A frameless motor comes as a loose stator and rotor. It needs a carrier inside a robot joint that keeps them concentric and leads the heat away.

Distances are from the reducer's rear face, going backward.
- Stator: 100 mm across from 9 to 34 mm; windings, 96.8 mm across, from 3 to 40 mm. A front shield, 100 mm across, enters 2 mm; it is bonded in, and centres the carrier on the reducer.
- Rear rotor bearing: 40 x 52 x 7 mm, from 41 to 48 mm.
- Brake: flat face at 50 mm, with a 56 mm centring recess 1.5 mm deep and three M4 screws on a 78 mm circle.
- The joint's housing slides on from behind. Its shoulder has a 108 mm bore and starts at 5 mm; in front of it the bore is 142.2 mm. Twelve M5 screws on a 132 mm circle pass from reducer to housing.
- The motor's leads, a 6.5 mm bundle, must get out before the housing goes on.
- Torques: motor 3.2 N m, brake 4 N m. 200 a year.

Stator, bearing and brake must share one axis, so one turned piece carries all three. 6061-T6 conducts the stator's heat well and turns quickly.

A flange 5 mm thick is clamped between reducer and housing by the twelve screws. It fixes the sleeve and passes heat to the housing.

Behind it the sleeve is 107.9 mm across, to slip through the 108 mm shoulder. The stator's seat is 100.06 mm, which leaves a wall of 3.9 mm and a thin gap for adhesive. At 34 mm the bore steps in to 98 mm and stops the stator.

The end wall holds the bearing's seat, with a lip behind it. A rim 1.2 mm high centres the brake, and the three M4 threads run through 9 mm of metal.

A slot 20 mm wide is milled into the rear corner, from 35 mm on. The leads stand in it, inside the sleeve's outline, while the housing slides over.

CAD program (OpenSCAD, mm):

```openscad
// Large motor sleeve. Holds the stator, the rear bearing and the front shield, and centres the brake. The reducer's rear face lies at z = 58, and z runs backward

$fn = 192;
eps = 0.01;

CLEAR = 5.5;  // ISO 273 medium, M5
LEAD_IN = 0.5;
SLIP = 0.04;  // play of a spigot in its bore
COUPLING_PLAY = 0.1;  // the same in a housing or its neck
BOND = 0.06;  // play of a bonded seat
RUNNING_GAP = 0.3;
PILOT = 2;
BRAKE_PILOT_H = 1.2;
REDUCER_SCREWS = 12;
LEAD_ANGLE = 180;  // from the branch

mouth_d = 142.2;
m = 5;
out_z = 16;
reducer_l = 42;
pcd = 132;
stator_d = 100;
stack = 25;
overhang = 6;
sleeve_d = 108;
lead_slot = 20;
bearing = [40, 52, 7];
lip = 2;
brake_pcd = 78;
brake_m = 4;

seat_z = out_z + reducer_l;
shoulder_z = seat_z + m;
winding_z = seat_z + PILOT + 1;
stack_z = winding_z + overhang;
stack_end = stack_z + stack;
rear_z = stack_end + overhang + 1;
brake_z = rear_z + bearing[2] + lip;
brake_pilot = bearing[1] + 4;

flange = mouth_d / 2 - RUNNING_GAP;
outer = (sleeve_d - COUPLING_PLAY) / 2;
seat = (stator_d + BOND) / 2;
race = (bearing[1] + BOND / 2) / 2;
pilot = (brake_pilot - SLIP) / 2;
end = brake_z + BRAKE_PILOT_H;


function point(corner) = [corner[0], corner[1]];

// The outline of a turned piece, from corners [r, z] or [r, z, chamfer].
module half_section(corners) {
    n = len(corners);
    polygon([
        for (i = [0 : n - 1])
            let (here = point(corners[i]))
            each len(corners[i]) == 2 ? [here] : [
                for (step = [n - 1, 1])
                    let (other = point(corners[(i + step) % n]))
                    here + (other - here) / norm(other - here) * corners[i][2]
            ]
    ]);
}

module bore(d, z0, z1) {
    translate([0, 0, z0 - eps])
        cylinder(d = d, h = z1 - z0 + 2 * eps);
}

// Places on a bolt circle.
module bolt_circle(pcd, count, start = 0) {
    for (k = [0 : count - 1])
        rotate([0, 0, start + 360 * k / count])
            translate([pcd / 2, 0, 0])
                children();
}

// The slot in the sleeve's rear corner, opposite the branch. The motor's plug goes through it, and its leads stand in it while the housing slides over the sleeve.
module lead_slot() {
    r = lead_slot / 4;
    bolt_circle(brake_pilot + 6, 1, LEAD_ANGLE)
        translate([0, 0, stack_end + 1])
            linear_extrude(end - stack_end)
                offset(r = r) offset(delta = -r)
                    translate([0, -lead_slot / 2])
                        square([sleeve_d / 3, lead_slot]);
}

difference() {
    rotate_extrude()
        half_section([
            [seat, seat_z, LEAD_IN],
            [flange, seat_z, 0.3],
            [flange, shoulder_z, LEAD_IN],
            [outer, shoulder_z],
            [outer, brake_z, 1],
            [pilot, brake_z],
            [pilot, end, 0.3],
            [bearing[1] / 2 - 1.3, end],
            [bearing[1] / 2 - 1.3, brake_z - lip],
            [race, brake_z - lip],
            [race, rear_z, LEAD_IN],
            [stator_d / 2 - 1, rear_z],
            [stator_d / 2 - 1, stack_end],
            [seat, stack_end]
        ]);
    bolt_circle(pcd, REDUCER_SCREWS)
        bore(CLEAR, seat_z, shoulder_z);
    bolt_circle(brake_pcd, 3, 30)
        bore(brake_m, rear_z, brake_z);
    lead_slot();
}
```
